This deck on the back of a motor carries its sensors and an air-driven lock. Positions are from the axis; x is 0 degrees.

- Motor bell: 40 mm register, 3 mm high; M5 threads on radius 49 mm at 60, 120, 240 and 300 degrees. M4 nuts on radius 50.8 mm, at 45 degrees and every 90, need a socket wrench.
- At 60, 120, 240 and 300 degrees, 1/4 inch screws on radius 62.5 mm must pass through.
- Ring below: M4 inserts on radius 68 mm at 0, 135 and 225 degrees; it grows with heat.
- Lock: 38.1 mm wide along x; M4 screws at x ±12, y -52 and -68 mm, reaching 4.4 mm in. Jolts of 1,500 N along x, at y -37 mm, 19 mm above the deck.
- M3 screws: radius 70.3 mm at 188.5 and 211.5 degrees; 67.4 mm at 148 and 172; x, y (0, 36), (0, 71), (57, 42).
- An 11 mm plug rises at radius 32 mm, 25 degrees; its lead turns outward.
- A 156.6 mm collar slides over.
- 300 a year.

The jolt sets the thickness. 1,500 N at 19 mm tips the lock about its edge and pulls about 460 N on each of two M4 screws. A 5 mm plate of 6061 takes their full 4.4 mm of thread. Sideways, screw friction alone would let it slip: the jolt acts 23 mm off the screws' centre and asks up to 860 N of one screw, while a clamp of 2.8 kN at a friction of 0.2 holds 560 N. So two hardened 4 mm dowels at x ±12, y -60 mm take the jolt. Each bears 750 N along x and 1,440 N along y, together 1,620 N. On 4 x 5 mm of plate that is 81 N/mm², under a third of the 275 N/mm² at which 6061-T6 yields.

The lock's designer is asked for 3.8 mm holes right through at these two places. Once the lock is aligned and screwed down, they guide the drill into the plate, and lock and plate are reamed together to 4 mm.

The outside is 156 mm, so the collar passes with 0.3 mm all round. A 40.4 mm centre hole drops over the register.

Outline and large openings are laser-cut: 12 mm holes for the nut wrench, 13 mm holes for the 1/4 inch screws and their key, and a slot 11.5 mm wide and 25 mm long. The plug comes up through the slot's inner end and the lead leaves along it. Clearance holes are drilled on the mill, and the threaded ones are drilled and tapped in a jig, because sensors and lock depend on their position.

Holes over the ring's inserts are 4.5 mm for M4, which lets the ring grow. The blank is tumbled.

The part in CadQuery (millimetres):

```python
"""Rear plate."""

import math
import cadquery as cq

CLEARANCE = {3: 3.4, 4: 4.3, 5: 5.5}
LOOSE_HOLE = 4.5  # for M4 where a piece is aligned or grows with heat
BOLT_R, BOLT_ANGLES = 62.5, (60, 120, 240, 300)
ACCESS_D = 13  # the 1/4 inch screws and their key pass through plate and ring
ROD_R = 50.8
REGISTER_D = 40
PLATE_SCREW_R = 49
WIRE_R, WIRE_ANGLE, WIRE_HOLE = 32, 25, 11.5  # passes the signal lead with its plug
DISC_D = 80
GAP_DEPTH = 3
HOME_DEPTH = 6
TACH_ANGLE, HOME_ANGLE, BEAM_OFF = 200, 160, 8.3  # BEAM_OFF: from board to light beam
BOARD_T = 1.6
SPACER_L = 12
FOOT_HOLES = [(8.5, -14), (8.5, 14)]
HALL_HOLES = [(0, 36), (0, 71)]
CLIP_AT = (57, 42)
PLATE_D, PLATE_T = 156, 5
NUT_HOLE = 12
WIRE_SLOT_L = 25
CARRIER_SCREW_R = 68
CARRIER_ANGLES = (0, 135, 225)
CYLINDER_AT = 44
BLOCK_SCREWS = [(x, z) for x in (-12, 12) for z in (8, 24)]
DOWEL_D, BLOCK_DOWELS = 4, [(x, 16) for x in (-12, 12)]  # take the lock's sideways jolts


def radial(r, angle):
    return (r * math.cos(math.radians(angle)), r * math.sin(math.radians(angle)))


def circle(r, count, start=45):
    return [radial(r, start + 360 * i / count) for i in range(count)]


BOLTS = [radial(BOLT_R, a) for a in BOLT_ANGLES]
PLATE_SCREWS = [radial(PLATE_SCREW_R, a) for a in BOLT_ANGLES]
RODS = circle(ROD_R, 4)
CARRIER_SCREWS = [radial(CARRIER_SCREW_R, a) for a in CARRIER_ANGLES]
BLOCK_HOLES = [(x, -CYLINDER_AT - z) for x, z in BLOCK_SCREWS]
DOWEL_HOLES = [(x, -CYLINDER_AT - z) for x, z in BLOCK_DOWELS]
SENSORS = [(TACH_ANGLE, (DISC_D - GAP_DEPTH) / 2 + BEAM_OFF), (HOME_ANGLE, (DISC_D - GAP_DEPTH - HOME_DEPTH) / 2 + BEAM_OFF)]
BRACKETS = [
    cq.Location((0, 0, 0), (0, 0, 1), a) * cq.Location((r + BOARD_T + SPACER_L, 0, 0))
    for a, r in SENSORS
]
BRACKET_HOLES = [(b * cq.Location((x, y, 0))).toTuple()[0][:2] for b in BRACKETS for x, y in FOOT_HOLES]

plate = (
    cq.Workplane("XY")
    .circle(PLATE_D / 2)
    .circle(REGISTER_D / 2 + 0.2)
    .extrude(PLATE_T)
    .faces(">Z")
    .workplane(origin=(0, 0, 0))
    .pushPoints(RODS)
    .hole(NUT_HOLE)  # room for a socket
    .pushPoints(BOLTS)
    .hole(ACCESS_D)
    .pushPoints([radial(WIRE_R - WIRE_HOLE / 2 + WIRE_SLOT_L / 2, WIRE_ANGLE)])
    .slot2D(WIRE_SLOT_L, WIRE_HOLE, WIRE_ANGLE)
    .cutThruAll()
    .pushPoints(CARRIER_SCREWS)
    .hole(LOOSE_HOLE)
    .pushPoints(BLOCK_HOLES)
    .hole(4)
    .pushPoints(DOWEL_HOLES)
    .hole(DOWEL_D)  # reamed together with the aligned lock
    .pushPoints(PLATE_SCREWS)
    .hole(CLEARANCE[5])
    .pushPoints([*BRACKET_HOLES, *HALL_HOLES, CLIP_AT])
    .hole(3)
)

result = plate
```
